Background: a cassette holds 27 sprung blades with hooks, side by side on three cross rods. It needs a side wall at each end of the rods. Positions are (x, z), with x outward from the rear face of the cassette's back and z up from the hook tips, in mm.

Requirements:
- Screws to the end of the back, 5 mm thick and 20 mm high, by two M2 at (2.5, 13) and (2.5, 19.5).
- Holds 2 mm hardened rods at (8.5, 6.5), (50, 9.5) and (62.5, 24). They are bonded on one side of the cassette and must slide out of the other.
- Its outline takes in the blades' hoops, 22.5 mm in radius about (47, 20.5).
- Stays off the rock while the hooks hold.
- Carries up to 135 N of drag, shared by two walls.
- Rides at the end of a long arm, so every gram counts.
- 96 a year.

The wall is a flat plate with accurate holes, so it is laser-cut from 2.5 mm 6061-T6 and the rod holes are reamed to 2.03 mm. That is close enough to locate a rod, and loose enough to bond one side and slide off the other. Being flat, one shape serves both sides. Even with half of 135 N on a single rod, the hole sees 68 / (2 × 2.5) = 14 MPa.

The nose is an arc of 23 mm radius about (47, 21), which just takes in the hoops' outline. The lower edge runs 5 mm above the hook tips at the front and rises to 8 mm behind them, then drops to 3 mm at the back, so on flat rock the hooks touch first.

Two windows remove about 640 mm², or 4 g a plate. Over 48 plates that takes 0.2 kg off the arms. Their edges keep clear of the rods, with at least 2.5 mm of metal beside the front one.

The part in build123d (millimetres):

```python
"""Cheek: a cassette's side wall, drawn lying flat. The brief's z runs along Y here, and the thickness along Z."""

import math
from build123d import *

SHAFT_Z = 13
CHEEK_T = 2.5
BACK_T = 5
BACK_H = 20
BACK_SCREW_ZS = (0, 6.5)
NOSE_X, NOSE_Z, NOSE_R = 47, 21, 23
CHEEK_SOLE = [(70, 5), (60, 5), (44, 8), (30, 8), (12, 3), (0, 3)]
REAR_WINDOW = [(10.5, 9.5), (31, 17), (31, 31), (9, 20)]
FRONT_WINDOW_X, FRONT_WINDOW_SILL, FRONT_WINDOW_AT, FRONT_WINDOW_R = 37, (19.5, 15), (43, 21), 16
PIVOT = (8.5, 6.5)
STOP_ROD = (50, 9.5)
LEAF_ROD = (62.5, 24)
ROD_D = 2
ROD_SEAT = ROD_D + 0.03  # the rods are bonded into one cheek; the other unscrews to change a blade
CHEEK_HOLE = 2.2
CHEEK_SCREWS = [(BACK_T / 2, SHAFT_Z + z) for z in BACK_SCREW_ZS]
RODS = [PIVOT, STOP_ROD, LEAF_ROD]


def cheek_outline():
    shoulder = (BACK_T - 1, SHAFT_Z + BACK_H / 2)
    reach = math.dist(shoulder, (NOSE_X, NOSE_Z))
    crest = 180 + math.degrees(math.atan2(NOSE_Z - shoulder[1], NOSE_X - shoulder[0]) - math.acos(NOSE_R / reach))
    with BuildSketch() as outline:
        with BuildLine():
            nose = CenterArc((NOSE_X, NOSE_Z), NOSE_R, 0, crest)
            Polyline(nose @ 0, *CHEEK_SOLE, (0, shoulder[1]), shoulder, nose @ 1)
        make_face()
        fillet(outline.vertices().filter_by(lambda v: v.Y < NOSE_Z - 1 and v.X > 1), 2)
        with BuildSketch(mode=Mode.SUBTRACT) as windows:
            with Locations(FRONT_WINDOW_AT):
                Circle(FRONT_WINDOW_R)
            Polygon((FRONT_WINDOW_X, FRONT_WINDOW_SILL[0]), (LEAF_ROD[0], FRONT_WINDOW_SILL[1]), (LEAF_ROD[0], 2 * NOSE_R), (FRONT_WINDOW_X, 2 * NOSE_R), align=None, mode=Mode.INTERSECT)
            Polygon(*REAR_WINDOW, align=None)
            fillet(windows.vertices().filter_by(lambda v: abs(v.Y - FRONT_WINDOW_AT[1]) > 0.01), 2)
        with Locations(*CHEEK_SCREWS):
            Circle(CHEEK_HOLE / 2, mode=Mode.SUBTRACT)
    return outline.sketch


with BuildPart() as cheek:
    extrude(cheek_outline(), CHEEK_T)
    with Locations(*RODS):
        Hole(ROD_SEAT / 2)

result = cheek.part
```
